A toy robot's leg has a coloured cover panel that wraps round the shin. This part carries the panel at the shin and gives it its second fixing.

- Datum: the shin bolt's axis, where it meets the panel's back face. The bolt is 8 mm and runs fore and aft.
- The leg's upright is 20 mm wide, centred on that bolt; its flat front lies 3.5 mm behind the panel's back face.
- The panel lies flat to 15 mm outboard of the datum, then turns back by 45 degrees. Its second bolt is square to that slanted face, 15 mm past the corner.
- Behind the second bolt sits a nut, 13.5 mm square with 2 mm corner radii and 5 mm thick. A child tightens it with one driver and cannot hold the nut.
- Load: about 60 N of clamp at each bolt, and the spring of the panel, which is bent cold.
- 200,000 a year, for a cheap toy.

The panel needs two faces at 135 degrees with a hole in each, and a nut that holds itself. Two equal legs, 20 mm wide, meet at a corner 15 mm from each hole.

Each leg has a 2 mm web with 2 mm ribs along its edges, on the inside of the V. The total depth of 3.5 mm fills the space to the upright, so the rib tops bear on it when the shin bolt is tightened. The ribs stand 16 mm apart and the nut is 17.4 mm over its corners, so it cannot turn. They end 4 mm past the hole, and the tips are round about the holes, leaving no corner for a finger to catch.

ABS is stiff and cheap to mould. The mould opens along the middle of the V and parts along its faces, so it needs no slides. The holes are 8.5 mm, which lets a child's bolt find its way.

CAD program (CadQuery, mm):

```python
"""Shin bracket.

The origin is the V's outer corner, midway across the width; z points up the middle of the V.
The legs are alike. With the shin bolt in the leg toward -x, the datum is at x = -13.86, y = 0, z = 5.74.
"""

import cadquery as cq

HOLE_D = 8.5
WIDTH, WEB, RIB_W, RIB_H, RIB_PAST = 20, 2, 2, 1.5, 4
RING_D = 14.6
RING_W = 0.8
RING_DEPTH = 0.2
DEPTH = WEB + RIB_H
SPLAY = 45
SHIN_LEG = 15


def leg_outline(last):
    """One leg seen flat: from the corner at x = 0 to a round end about its last hole."""
    return (
        cq.Workplane("XY")
        .moveTo(0, -WIDTH / 2)
        .lineTo(last, -WIDTH / 2)
        .threePointArc((last + WIDTH / 2, 0), (last, WIDTH / 2))
        .lineTo(0, WIDTH / 2)
        .close()
    )


def ring_mark():
    """The shallow ring that is moulded round each hole."""
    middle = (RING_D - RING_W) / 2
    return (
        cq.Workplane("XZ")
        .polyline([
            (middle - RING_W / 2, 0),
            (middle, -RING_DEPTH),
            (middle + RING_W / 2, 0),
            (middle, RING_DEPTH),
        ])
        .close()
        .revolve(360, (0, 0), (0, 1))
    )


def splay_leg(leg):
    """One ribbed leg of a 135-degree bracket, rising toward +x from a corner on the y axis."""
    floor = cq.Workplane("XY", origin=(0, 0, WEB))
    between_ribs = floor.rect(4 * leg, WIDTH - 2 * RIB_W).extrude(DEPTH, taper=-1)
    past_ribs = (
        floor.center(leg + RIB_PAST + leg / 2, 0)
        .rect(leg, 2 * WIDTH)
        .extrude(DEPTH, taper=-1)
    )
    hole = cq.Workplane("XY").center(leg, 0).circle(HOLE_D / 2).extrude(1.5 * DEPTH, both=True)
    flat = (
        leg_outline(leg)
        .extrude(DEPTH, taper=1)
        .cut(between_ribs)
        .cut(past_ribs)
        .cut(ring_mark().translate((leg, 0, 0)))
        .cut(hole)
    )
    half_space = cq.Workplane("XY").box(4 * leg, 4 * WIDTH, 4 * leg, centered=(False, True, True))
    return flat.rotate((0, 0, 0), (0, 1, 0), -SPLAY / 2).intersect(half_space)


leg = splay_leg(SHIN_LEG)

result = leg.rotate((0, 0, 0), (0, 0, 1), 180).union(leg)
```
